In a robot's forearm, a belt drives a tube that runs forward to the wrist. This part takes the belt and turns the tube. Stations are in mm along its axis, from the rear bearing's rear face.

- Bearings: 40 mm bore, 7 wide, at 0 to 7 and 22 to 29.
- Belt: H5M teeth (ISO 13050), 5 mm pitch, 9 wide, centred at 13.5. The motor's pulley has 24 teeth and a guide rim at the rear only.
- Motor 5,500 rpm, tube 3,000 rpm; 2.3 N m peak at the tube; 50 N tension in each span.
- A fixed wall ends at 7, and another rotating part begins at 21. From 32 forward, that part leaves a 47 mm bore.
- The tube is 28 mm, enters from the front back to 45, and has a 6 mm key from 54 to 72. It must slide out forwards with a 24 mm coupling on its rear end.
- Dry, purged air.
- 300 a year.

The speeds ask for 24 × 5,500/3,000 = 44 teeth, which makes a pulley 68.9 mm across. Its toothed face is 10 mm wide for the 9 mm belt. One 75 mm rim at the front is enough, because the motor's pulley guides the belt at the rear.

Bearings on both sides of the belt carry its pull of about 100 N without overhang. Their seats are ground on 40 mm journals.

The bore is 28 mm right through, so the tube and its coupling can be drawn out. The 6 mm keyway also runs through, and broaching it is simple. In front a 39 mm sleeve continues to 72 mm, where the key ends. It clears the 47 mm bore by 4 mm and leaves 2.7 mm of steel over the keyway.

I turn it from C45, mill the grooves and blacken it against rust in the dry case.

The part in build123d (millimetres):

```python
"""B pulley. Its axis is z, which points forward; station 0, the rear bearing's rear face, is at z = 79."""

import math
from typing import NamedTuple
from build123d import *

WAYS = {"+X": Vector(1, 0, 0), "-X": Vector(-1, 0, 0), "+Y": Vector(0, 1, 0), "-Y": Vector(0, -1, 0), "+Z": Vector(0, 0, 1), "-Z": Vector(0, 0, -1)}
PITCH = {3: 0.5, 4: 0.7, 5: 0.8, 6: 1, 8: 1.25, 10: 1.5, 12: 1.75, 16: 2, 20: 2.5, 25: 1.5}
KEY_DEPTH = {4: (4, 2.5, 1.8), 5: (5, 3, 2.3), 6: (6, 3.5, 2.8), 10: (8, 5, 3.3)}  # DIN 6885: height, depth in shaft and in hub


class Holes(NamedTuple):
    """Drilled holes in the face at level that looks along way. kind: through, pointed, flat, reamed, tapped or tapped through."""
    name: str
    way: str
    level: float
    at: list
    d: float
    depth: float
    kind: str = "through"
    frame: Location = Location()


class Seat(NamedTuple):
    """A round recess; one that locates something has a lead-in."""
    name: str
    way: str
    level: float
    at: tuple
    d: float
    depth: float
    lead: float = 0.8
    frame: Location = Location()


class Flat(NamedTuple):
    """A machined face: inside the corners, all is cleared from level up to over above it."""
    name: str
    way: str
    level: float
    corners: list
    over: float = 6
    frame: Location = Location()


class Turned(NamedTuple):
    """A round piece along z from start: steps (diameter, where it ends) outside and inside, and grooves (diameter, from, to)."""
    start: float
    outside: list
    inside: list = []
    grooves: list = []


def polar(radius, angle, about=(0, 0)):
    return about[0] + radius * math.cos(math.radians(angle)), about[1] + radius * math.sin(math.radians(angle))


FOREARM = 850
TOWARD = {"+X": Rot(0, 90, 0), "-X": Rot(0, -90, 0), "+Y": Rot(-90, 0, 0), "-Y": Rot(90, 0, 0), "+Z": Rot(0, 0, 0), "-Z": Rot(180, 0, 0)}
STOCK = 3  # on cast faces that are machined
EDGE = 0.5
GRIP = 0.015
WAVE_KEY = (4, 12)
PLATE_X = 72
PLATE_T = 14
CASE_X = PLATE_X + PLATE_T
BELT_PITCH = 5
CORD_RISE = 0.57
GROOVE_R = 1.65
GROOVE_DEPTH = 2.2
B_TEETH = (44, 24, 61)


def pulley_d(teeth):
    return teeth * BELT_PITCH / math.pi - 2 * CORD_RISE


GEAR_BEARING = (40, 52, 7)
B_MITRE_BACK = 66
GEAR_BEARINGS_X = (CASE_X - GEAR_BEARING[2], 101)
B_PLUG = 28
B_BELT_X = (87.5, 97.5)
RIM = 1.5
B_PULLEY = Turned(GEAR_BEARINGS_X[0], [(GEAR_BEARING[0] + GRIP, CASE_X), (43, B_BELT_X[0]), (pulley_d(B_TEETH[0]), B_BELT_X[1]), (75, B_BELT_X[1] + RIM),
                                       (43, GEAR_BEARINGS_X[1]), (GEAR_BEARING[0] + GRIP, GEAR_BEARINGS_X[1] + GEAR_BEARING[2]), (39, 151)], [(B_PLUG, 151)])
NOSE_X = FOREARM - B_MITRE_BACK
B_TUBE_KEYS = [(6, 18, B_PLUG, 142), (*WAVE_KEY, 28, NOSE_X + 11)]


def level(axis, at):
    """The sketch plane across an axis; its coordinates are the other two, in their order."""
    return {"X": Plane.YZ.offset(at), "Y": Plane.XZ.offset(-at), "Z": Plane.XY.offset(at)}[axis[-1]]


def spot(axis, at, point):
    return level(axis, at).from_local_coords((*point[:2], 0))


def arcs(corners):
    """Start, middle and end of the arc at each corner (u, v, radius), anticlockwise; a negative radius is a hollow corner."""
    normals = []
    for (u0, v0, r0), (u1, v1, r1) in zip(corners, corners[1:] + corners[:1]):
        normals.append(math.degrees(math.atan2(v1 - v0, u1 - u0) - math.acos((r0 - r1) / math.hypot(u1 - u0, v1 - v0))))
    found = []
    for k, (u, v, r) in enumerate(corners):
        sweep = (normals[k] - normals[k - 1]) % 360 - (360 if r < 0 else 0)
        found.append([polar(r, normals[k - 1] + sweep * part, (u, v)) for part in (0, 0.5, 1)])
    return found


def sketch(axis, at, corners):
    """A face of arcs and their tangents."""
    if len(corners) == 1:
        edges = [Edge.make_circle(corners[0][2], Plane((*corners[0][:2], 0)))]
    else:
        bends, edges = arcs(corners), []
        for bend, following in zip(bends, bends[1:] + bends[:1]):
            edges += [Edge.make_three_point_arc(*bend), Edge.make_line(bend[2], following[0])]
    return level(axis, at) * Face(Wire(edges))


def spun(points):
    """A solid round z through points (radius, z)."""
    return Solid.revolve(Face(Wire.make_polygon([(r, 0, z) for r, z in points])), 360, Axis.Z)


def places(cut, rise=0):
    """Where each hole's mouth lies, with z out of the metal."""
    return [cut.frame * Pos(spot(cut.way, cut.level, at)) * TOWARD[cut.way] * Pos(0, 0, rise) for at in (cut.at if isinstance(cut, Holes) else [cut.at])]


def drilled_depth(cut):
    """How deep the drill's full diameter goes ahead of a tap or reamer."""
    return cut.depth + {"tapped": 2 * PITCH.get(cut.d, 0), "reamed": 1}.get(cut.kind, 0)


def machine(*cuts):
    """Cuts faces, seats and holes into the part in hand."""
    tools = []
    for cut in cuts:
        if isinstance(cut, Flat):
            tools += [cut.frame * Solid.extrude(sketch(cut.way, cut.level, cut.corners), WAYS[cut.way] * cut.over)]
        else:
            r = cut.d / 2
            if isinstance(cut, Seat):
                side = [(r + cut.lead, STOCK), (r + cut.lead, 0), (r, -cut.lead), (r, -cut.depth)] if cut.lead else [(r, STOCK), (r, -cut.depth)]
            else:
                side = [(r, 0), (r, -cut.depth)]
                if cut.kind in ("tapped", "reamed"):
                    core = r - (PITCH[cut.d] / 2 if cut.kind == "tapped" else 0.1)
                    side += [(core, -cut.depth), (core, -drilled_depth(cut))]
            point_depth = r / math.tan(math.radians(59)) if isinstance(cut, Holes) and cut.kind == "pointed" else 0
            tool = spun([(0, side[0][1]), *side, (0, side[-1][1] - point_depth)])
            tools += [place * tool for place in places(cut)]
    if tools:
        add(tools, mode=Mode.SUBTRACT)


def contour(start, steps, side):
    """Points (radius, z) along turned steps, with the proud edges broken; side is 1 outside and -1 in a bore."""
    points, z = [], start
    for k, (d, end) in enumerate(steps):
        r = d / 2
        before = side * (d - steps[k - 1][0]) if k else 9
        after = side * (d - steps[k + 1][0]) if k + 1 < len(steps) else 9
        points += [(r - side * EDGE, z), (r, z + EDGE)] if before > 3 * EDGE else [(r, z)]
        points += [(r, end - EDGE), (r - side * EDGE, end)] if after > 3 * EDGE else [(r, end)]
        z = end
    return points


def section(shape):
    """The outer and inner contour of a turned piece; a bore that stops short of the far end has a flat floor."""
    outside, end = contour(shape.start, shape.outside, 1), shape.outside[-1][1]
    if not shape.inside:
        return outside, [(0, shape.start), (0, end)]
    inside, (d, floor) = contour(shape.start, shape.inside, -1), shape.inside[-1]
    return outside, inside if floor == end else [*inside[:-2], (d / 2, floor), (0, floor), (0, end)]


def turn(shape):
    outside, inside = section(shape)
    revolve(Face(Wire.make_polygon([(r, 0, z) for r, z in outside + inside[::-1]])), Axis.Z)
    for sizes in shape.grooves:
        groove(*sizes)


def groove(d, start, end):
    add(spun([(d / 2, start), (d / 2 + 4, start), (d / 2 + 4, end), (d / 2, end)]), mode=Mode.SUBTRACT)


def keyway(width, bore, start, end):
    add(Solid.make_box(bore / 2 + KEY_DEPTH[width][2], width, end - start, Plane((0, -width / 2, start))), mode=Mode.SUBTRACT)


def belt_groove(teeth):
    """One groove of a pulley, on the +x side."""
    rim = pulley_d(teeth) / 2
    return [(rim + 2, 0, GROOVE_R + 0.3), (rim - GROOVE_DEPTH + GROOVE_R, 0, GROOVE_R)]


def pulley(shape, teeth, span, key, *cuts):
    gap = sketch("Z", span[0], belt_groove(teeth))
    with BuildPart() as piece:
        turn(shape)
        extrude([gap.rotate(Axis.Z, 360 * k / teeth) for k in range(teeth)], span[1] - span[0], dir=(0, 0, 1), mode=Mode.SUBTRACT)
        keyway(key, min(shape.inside)[0], shape.start, shape.outside[-1][1])
        machine(*cuts)
    return piece.part


result = pulley(B_PULLEY, B_TEETH[0], B_BELT_X, B_TUBE_KEYS[0][0])
```
